A folding mast on an inspection robot runs along floor joists on two rubber-tyred rollers. Each needs a hub that turns freely on a fixed, anodised 6 mm axle, without grease in the dust, and carries up to 28 N. Measured outward from the mast's end face, an E-clip groove lies at 10.2 to 11 mm and the axle ends at 12.5 mm. The tyre has a 49 mm bore when slack, is 17 mm wide and 63 mm across, and sits from 3 to 20 mm. A cap with a 43.6 mm plug, 4.5 mm deep and sealed by an O-ring, closes the outside at 20 mm. A year's output takes 200 hubs.

Acetal slides dry on an anodised axle, so the hub is its own bearing and I turn it in one piece. The bore is 6.1 mm and 9.7 mm long. The tyre's middle lies a little outside it, yet even at the bore's edge 28 N gives only about 2.3 MPa.

A 16 mm face touches the mast, so little area rubs. Next to it a flange of 56 mm stops the tyre on the inside. The tyre's seat is 50 mm across, 1 mm over the slack bore, and the stretch holds the rubber without glue.

The outer side is hollowed to 43.8 mm, 10 mm deep. That leaves a rim of 3.1 mm under the tyre, gives room to fit the axle's clip, and makes the socket in which the cap's O-ring grips.

The model, in CadQuery:

```python
"""Roller hub. z runs outward along the axle, and the mast's end face lies at z = 46; the hub is drawn 0.3 mm off it, within its end play."""

import cadquery as cq

start = 46.3
edge = 0.3  # corner chamfers
boss_edge = 0.28  # the boss is only 0.7 high

# Radius and z along the outside, from the boss to the rim
outside = [
    (16 / 2 - boss_edge, start),
    (16 / 2, start + boss_edge),
    (16 / 2, 47),
    (56 / 2 - edge, 47),
    (56 / 2, 47 + edge),
    (56 / 2, 49 - edge),
    (56 / 2 - edge, 49),
    (50 / 2, 49),
    (50 / 2, 66 - edge),
    (50 / 2 - edge, 66),
]

# Radius and z along the bore, from the axle hole to the recess
inside = [
    (6.1 / 2 + edge, start),
    (6.1 / 2, start + edge),
    (6.1 / 2, 56 - edge),
    (6.1 / 2 + edge, 56),
    (43.8 / 2, 56),
    (43.8 / 2, 66 - edge),
    (43.8 / 2 + edge, 66),
]

result = (
    cq.Workplane("XZ")
    .polyline(outside + inside[::-1])
    .close()
    .revolve(360, (0, 0, 0), (0, 1, 0))
)
```
